One carrier is wanted for a delivery robot's small electrics, about 1.3 kg with two circuit boards, so that they can be wired on the bench and fitted together. Measured from the robot's middle, x to the right and y to the rear, it rests on four M4 posts at (±177, ±140). Two upright motors, 60 mm square at (±86, 0), rise through it; they swing 15 mm fore and aft, and their sockets reach x = ±126. A lift housing, 76 mm wide, lies just below from y = −62 to 110, and its gear guard passes through. Four guide rods pass at (±221, ±120), in bushes whose 48 mm flanges lie just below and must stay free from above. A wheel hood under the left side ends 102 mm below the posts' tops. Side covers stand at x = ±261. Three 22 mm service controls must face left, behind a window lining that ends at x = −239, and so must a fuse block below the window, behind the closed cover; the controls sit 30 mm below the posts' tops, the fuses 78 mm. 60 a year.

Everything has to lift in as one piece, including controls that face sideways. One 3.04 mm aluminium sheet does both: its left side is bent down by about 100 mm, with the outer face at x = −238, just behind the window's lining. That flange has three 22.4 mm holes at 50 mm spacing and a cut-out for the fuses.

The middle is open, 268 × 112 mm. This leaves 8 mm beside the motor sockets and 11 mm fore and aft at full swing. To front and rear the opening runs on, 92 mm wide, to clear the lift housing. The sheet widens to x = 245 between the posts to take the larger board.

Twelve holes take clinch nuts for the units, and ten M3 threads take the boards' standoffs, so no unit on top needs a spanner underneath. Seven 30 mm holes are for cable grommets. Laser cutting makes this many openings without tools, and only one bend follows.

CAD program (CadQuery, mm):

```python
"""Equipment tray. Its left side is bent down and carries the service controls and the distribution block, so all of them are wired on the bench.
The tray's underside, on the posts' tops, is z = 0; the heights among the constants count from the floor, 268 below it."""

import cadquery as cq

SHEET = 3.04
CLEAR = {3: 3.4, 4: 4.5, 5: 5.5, 6: 6.6, 8: 9, 10: 11, 12: 13}  # ISO 273 clearance holes
CLINCH = {4: 5.4, 6: 8.7}  # holes for self-clinching nuts
SERVICE_X, SERVICE_Z0, CONTROLS_Z, CONTROLS_PITCH, CONTROL_HOLE = -238, 169, 238, 50, 22.4  # the tray's flange behind the left panel
CHARGE_SOCKET_AT, ISOLATOR_AT, RELEASE_AT = ((k * CONTROLS_PITCH, CONTROLS_Z) for k in (-1, 0, 1))  # y and z
BLOCK_AT, BLOCK_PITCH, BLOCK_FUSES = (-36, 190), 80, (44, 10)  # the distribution block, whose fuses look out through the flange
BULKHEAD_TOP = 260
GROMMET_D = 30
HOUSING_W = 76
HOUSING_Y0 = -62
HOUSING_Y1 = 110
TRAY_Z, TRAY_POSTS = BULKHEAD_TOP + 8, [(x, y) for x in (-177, 177) for y in (-140, 140)]
TRAY_GROMMETS = [(-26, -92), (26, -92), (-160, 98), (-122, 98), (122, 98), (160, 98), (-156, -28)]
TRAY_UNITS = {"Contactor": ([(-195, -55), (-195, 0)], 54), "Converter": ([(-184, 51)], 76),
              "Charge relay": ([(-76, 90)], 44), "Inertial unit": ([(0, -130)], 52), "Safety relay": ([(110, -112)], 112)}  # places, screw pitch
POWER_BOARD, POWER_BOARD_AT = (110, 76), (-107, -108)
CONTROL_BOARD, CONTROL_BOARD_AT = (96, 150), (192, 0)
BOARD_EDGE = 5
SIDES = (-1, 1)


def corners(w, h, at=(0, 0)):
    return [(at[0] + i * w / 2, at[1] + j * h / 2) for i in SIDES for j in SIDES]


def board_holes(size, at=(0, 0)):
    return corners(size[0] - 2 * BOARD_EDGE, size[1] - 2 * BOARD_EDGE, at)


def control_board_holes(at=(0, 0)):
    return board_holes(CONTROL_BOARD, at) + [(at[0] + s * (CONTROL_BOARD[0] / 2 - BOARD_EDGE), at[1]) for s in SIDES]


BOARD_POSTS = board_holes(POWER_BOARD, POWER_BOARD_AT) + control_board_holes(CONTROL_BOARD_AT)
UNIT_SCREWS = [(x + s * pitch / 2, y) for places, pitch in TRAY_UNITS.values() for x, y in places for s in SIDES]
BLOCK_SCREWS = [(BLOCK_AT[0] + s * BLOCK_PITCH / 2, BLOCK_AT[1]) for s in SIDES]

wing_w, wing_l, bend = 176, 245, 4

tray = (
    cq.Workplane("XY")
    .rect(372, 304)
    .extrude(SHEET)
    .union(cq.Workplane("XY").center(15, 0).rect(2 * (wing_l - 15), wing_w).extrude(SHEET))
    .cut(cq.Workplane("XY").rect(268, 112).extrude(SHEET))  # round the drive motors
    .cut(
        cq.Workplane("XY")
        .center(0, (HOUSING_Y0 + HOUSING_Y1) / 2)
        .rect(HOUSING_W + 16, HOUSING_Y1 - HOUSING_Y0 + 10)
        .extrude(SHEET)
    )
    .edges("|Z")
    .fillet(4)
)

inner_x, flange_z = SERVICE_X + SHEET, SERVICE_Z0 - TRAY_Z
flange = (
    cq.Workplane("XZ")
    .moveTo(SERVICE_X + 35, SHEET)
    .lineTo(inner_x + bend, SHEET)
    .tangentArcPoint((SERVICE_X, -bend), relative=False)
    .lineTo(SERVICE_X, flange_z)
    .lineTo(inner_x, flange_z)
    .lineTo(inner_x, -bend)
    .tangentArcPoint((inner_x + bend, 0), relative=False)
    .lineTo(SERVICE_X + 35, 0)
    .close()
    .extrude(wing_w / 2, both=True)
)
tray = tray.union(flange).edges("|X").edges("<Z").fillet(4)

face = cq.Workplane("YZ", origin=(SERVICE_X, 0, -TRAY_Z))
controls = face.pushPoints([ISOLATOR_AT, RELEASE_AT, CHARGE_SOCKET_AT]).circle(CONTROL_HOLE / 2).extrude(SHEET)
fuses = face.pushPoints([BLOCK_AT]).rect(BLOCK_FUSES[0] + 1, BLOCK_FUSES[1] + 1).extrude(SHEET).edges("|X").fillet(2)
block_screws = face.pushPoints(BLOCK_SCREWS).circle(CLEAR[4] / 2).extrude(SHEET)
tray = tray.cut(controls).cut(fuses).cut(block_screws)

for d, places in (
    (CLEAR[4], TRAY_POSTS),
    (GROMMET_D, TRAY_GROMMETS),
    (CLINCH[4], UNIT_SCREWS),
    (3, BOARD_POSTS),
):
    tray = tray.cut(cq.Workplane("XY").pushPoints(places).circle(d / 2).extrude(SHEET))

result = tray
```
